- Holds two battery packs on top of a spraying quadcopter's plastic tank.
- Datum: the middle of the tray's underside; y runs aft.
- Packs: each 56 wide, 190 long and 72 mm high, 1.5 kg, side by side along y. They lie on two foam pads, 110 x 24 x 5 mm, at y = ±62.
- Two hook-and-loop straps, 20 mm wide, go round both packs at y = ±45.
- Tank: four bosses with M4 threads at x = ±52, y = ±82, standing 3 mm above the tank. The bay is 136 mm wide, its front wall is at y = -99, and it is open aft.
- Packs are lifted a little and slid out aft, without tools, several times an hour.
- Hard landing: 90 N downward. Braking pushes the packs fore and aft.
- Spray mist and rinsing; 600 a year.

The straps hold the packs down, but lengthwise they would slip, so the tray needs an end stop that hands can lift a pack over. I bend a lip up at each end of a 1.5 mm sheet of 5052-H32, 191 mm apart inside for the 190 mm packs. The lips are 14 mm high. On their pads the packs sit 6.5 mm up, so the lips catch them by 7.5 mm, and a short lift frees them.

Laser cutting and two bends need no tooling at this number. The load is small: 45 N at each end, across 104 mm between bosses, gives 0.6 N m, and the lips stiffen just those ends.

The tray is 124 mm wide, which leaves room for slots of 26 x 3 mm along the packs' outer edges. The straps pass through them and stay with the tray when the packs go. The pads lift the packs clear of the M4 heads. Ten slots in the floor save mass and let rinse water out.

CAD program (FreeCAD, mm):

```python
"""Battery tray."""

import FreeCAD as App
import Part
from FreeCAD import Vector

CLEAR = {3: 3.4, 4: 4.5, 5: 5.5}
TRAY_SIZE = (124, 194)
TRAY_T = 1.5
TRAY_SCREWS = [(x, y) for x in (-52, 52) for y in (-82, 82)]
STRAP_YS = (-45, 45)
TRAY_LIP, TRAY_BEND = 14, 1.5  # a lip at each end stops the packs
PACK = (56, 190, 72)

EPS = 1e-4


def slot(x, y, length, width, rotation=0):
    """A cutter through the floor for a slot of this overall length, centred on (x, y)."""
    r = width / 2
    s = length / 2 - r
    wire = Part.Wire([
        Part.LineSegment(Vector(-s, -r, 0), Vector(s, -r, 0)).toShape(),
        Part.Arc(Vector(s, -r, 0), Vector(s + r, 0, 0), Vector(s, r, 0)).toShape(),
        Part.LineSegment(Vector(s, r, 0), Vector(-s, r, 0)).toShape(),
        Part.Arc(Vector(-s, r, 0), Vector(-s - r, 0, 0), Vector(-s, -r, 0)).toShape(),
    ])
    cutter = Part.Face(wire).extrude(Vector(0, 0, TRAY_T + 2))
    cutter.Placement = App.Placement(Vector(x, y, -1), App.Rotation(Vector(0, 0, 1), rotation))
    return cutter


(wide, long), inner = TRAY_SIZE, TRAY_SIZE[1] / 2 - TRAY_T
half = [(inner, TRAY_T), (inner, TRAY_LIP), (long / 2, TRAY_LIP), (long / 2, 0)]
corners = [Vector(-wide / 2, y, z) for y, z in half + [(-y, z) for y, z in half[::-1]]]
tray = Part.Face(Part.makePolygon(corners + corners[:1])).extrude(Vector(wide, 0, 0))

# bends, inside and outside
for z, radius in ((TRAY_T, TRAY_BEND), (0, TRAY_BEND + TRAY_T)):
    bends = [e for e in tray.Edges
             if abs(e.CenterOfMass.x) < EPS and abs(e.CenterOfMass.z - z) < EPS]
    tray = tray.makeFillet(radius, bends)

# top corners of the lips
lip_corners = [e for e in tray.Edges
               if abs(e.CenterOfMass.z - TRAY_LIP) < EPS
               and abs(abs(e.CenterOfMass.x) - wide / 2) < EPS]
tray = tray.makeFillet(4, lip_corners)

cutters = [Part.makeCylinder(CLEAR[4] / 2, TRAY_T + 2, Vector(x, y, -1)) for x, y in TRAY_SCREWS]
cutters += [slot(s * (PACK[0] + 0.8), y, 26, 3, rotation=90) for s in (-1, 1) for y in STRAP_YS]
cutters += [slot(x, y, 40, 7) for x in (-25, 25) for y in (-28, -14, 0, 14, 28)]

result = tray.cut(cutters)
Part.show(result)
```
